Two pins locate an optical head over its samples each time the head comes down. They hang from a steel plate 3 mm thick, in reamed 5 mm holes 237 mm apart, each held by an M3 screw from above. Each enters a fixed socket with a 7 mm bore, 15 mm deep, whose mouth widens to 9 mm over the first millimetre. In use the plate's underside stands 0 to 11.5 mm above the sockets; raised, it stands 18 mm above them, and the pins must then be free to move sideways. The pins must allow 0.3 mm of error in spacing and hold the head within 0.2 mm. If the drive runs too early, one pin may take 79 N from the side. 3,000 are needed a year.

Round, accurate and small, the pin is turned from 303 stainless steel, which cuts well and needs no coating where it slides.

Its diameter is 6.7 mm. In the 7 mm bore that gives 0.15 mm to each side: enough for the spacing error, and within the 0.2 mm allowed.

The length is 14.5 mm. Raised, the tip clears the socket by 3.5 mm; fully down, it stays 0.5 mm off the bottom. Only the last 1 mm tapers, to 4.7 mm, to find the mouth, so that 1 mm of full diameter sits in the bore even with the plate at its highest. On a 14 mm pin with a 3 mm taper to 4 mm, the full diameter would end 0.5 mm above the socket there, and the head could stray 0.8 mm to each side, not 0.2 mm.

A 4.98 mm spigot, 2.5 mm long, centres the pin in its reamed hole. It is shorter than the plate is thick, so the screw pulls the shoulder tight. The M3 thread is blind.

A side load of 79 N at the tip, 14.5 mm below the plate, gives about 40 MPa in the drilled section and at most 109 MPa in the spigot.

The model, in build123d:

```python
"""Guide pin, drawn tip up; the shoulder that meets the plate's underside lies on z = 0."""

from build123d import *

BASE_T = 3
PIN_D = 6.7
PIN_L = 14.5
PIN_SPIGOT = (5, BASE_T - 0.5)


def turned(*outline):
    """A body of revolution about z from its (diameter, z) corners."""
    with BuildPart() as body:
        with BuildSketch(Plane.XZ):
            Polygon(*[(d / 2, z) for d, z in outline], align=None)
        revolve()
    return body.part


PIN_OUTLINE = [(PIN_D, 0), (PIN_D, PIN_L - 1), (PIN_D - 2, PIN_L)]  # a short taper, so that the full diameter always reaches the bore


def spigot(d, length):
    return [(d - 0.42, -length), (d - 0.02, 0.2 - length), (d - 0.02, 0)]


with BuildPart() as pin:
    add(turned((3, -PIN_SPIGOT[1]), *spigot(*PIN_SPIGOT), *PIN_OUTLINE, (0, PIN_L), (0, 6.5), (3, 6.5)))

result = pin.part
```
